Our mower's handlebar swivels on a turret above the roof. Design the fixed plate that locks it and limits its swing.

All sizes are from the swivel axis and the roof's top. A steel sleeve of 76 mm comes up through the roof on the axis and ends 10 mm above it, its outer edge chamfered 4 mm for a weld; a 72 mm bush flange lies on its end and carries the foot. The turret's foot turns with its underside 12 mm above the roof. With the handlebar straight back, a sprung 10 mm index pin hangs from it 85 mm ahead of the axis and reaches 8 mm below the foot; its tip is chamfered by 0.8 mm. On the opposite side a fixed 12 mm stop pin, at a radius of 62 mm, reaches 10 mm below it.

The handlebar must lock every 30 degrees, from 90 degrees left to 90 degrees right, and stop there. Someone leaning sideways on the grips loads the index pin with 5.6 kN. A lamp stands 133 mm ahead of the axis. It lives outdoors; 40 a year.

The plate is a ring of 10 mm mild steel, 220 mm outside, which leaves 2 mm under the turning foot. The index pin enters it by 6 mm, 5.2 mm of that at full width, so 5.6 kN presses on the hole with 5,600 / (10 x 5.2) = 108 MPa. S235 bears that.

Seven holes at 30 degree steps fill the front half. They are 10.2 mm, so the pin drops in easily, and about 20 mm of rim remains outside them. The stop pin runs in a curved slot, 12.5 mm wide, in the rear half; its ends stop the swing at 90 degrees either way. Where slot and holes come closest, nearly 12 mm of plate remain between them.

The 76.4 mm bore fits round the sleeve, to which the plate is welded, as it is to the roof. The weld at the top fills the sleeve's chamfer and is dressed flush, so that the bush flange lies flat and the foot turns clear. Laser cutting makes the outline and slot, the holes are drilled, and powder coat follows the welding. The seven holes are plugged for it, as 0.06 to 0.1 mm of powder on their walls would take most or all of the pin's 0.2 mm of play. They are then greased against rust, for the roof closes them below and rain can stand in them.

The part in FreeCAD (millimetres):

```python
"""Index plate."""

import math

import FreeCAD as App
import Part
from FreeCAD import Vector

SWIVEL = 90
INDEX_D, INDEX_T, INDEX_R, INDEX_STEP, SWIVEL_STOP_R = 220, 10, 85, 30, 62
SLEEVE_D = 76


def sin(degrees):
    return math.sin(math.radians(degrees))


def cos(degrees):
    return math.cos(math.radians(degrees))


def polar(r, angle, z=0):
    return Vector(r * cos(angle), r * sin(angle), z)


def arc_slot(centre, r, middle, sweep, width, t):
    a, b = middle - sweep, middle + sweep
    inner, outer = r - width / 2, r + width / 2
    arcs = [
        Part.Arc(polar(outer, a), polar(outer, middle), polar(outer, b)),
        Part.Arc(polar(outer, b), polar(r, b) + polar(width / 2, b + 90), polar(inner, b)),
        Part.Arc(polar(inner, b), polar(inner, middle), polar(inner, a)),
        Part.Arc(polar(inner, a), polar(r, a) + polar(width / 2, a - 90), polar(outer, a)),
    ]
    wire = Part.Wire([arc.toShape() for arc in arcs])
    return Part.Face(wire).extrude(Vector(0, 0, t)).translated(centre)


def holes(places, d, depth, start=-1):
    """Holes under places, down to depth."""
    return [Part.makeCylinder(d / 2, depth - start, place - Vector(0, 0, depth)) for place in places]


def make_index_plate():
    plate = Part.makeCylinder(INDEX_D / 2, INDEX_T)
    bore = Part.makeCylinder(SLEEVE_D / 2 + 0.2, INDEX_T)
    stations = range(180 - SWIVEL, 181 + SWIVEL, INDEX_STEP)
    cuts = holes([polar(INDEX_R, a, INDEX_T) for a in stations], 10.2, INDEX_T)
    slot = arc_slot(Vector(0, 0, 0), SWIVEL_STOP_R, 0, SWIVEL - 0.2, 12.5, INDEX_T)
    return plate.cut([bore, *cuts, slot])


result = make_index_plate()
Part.show(result)
```
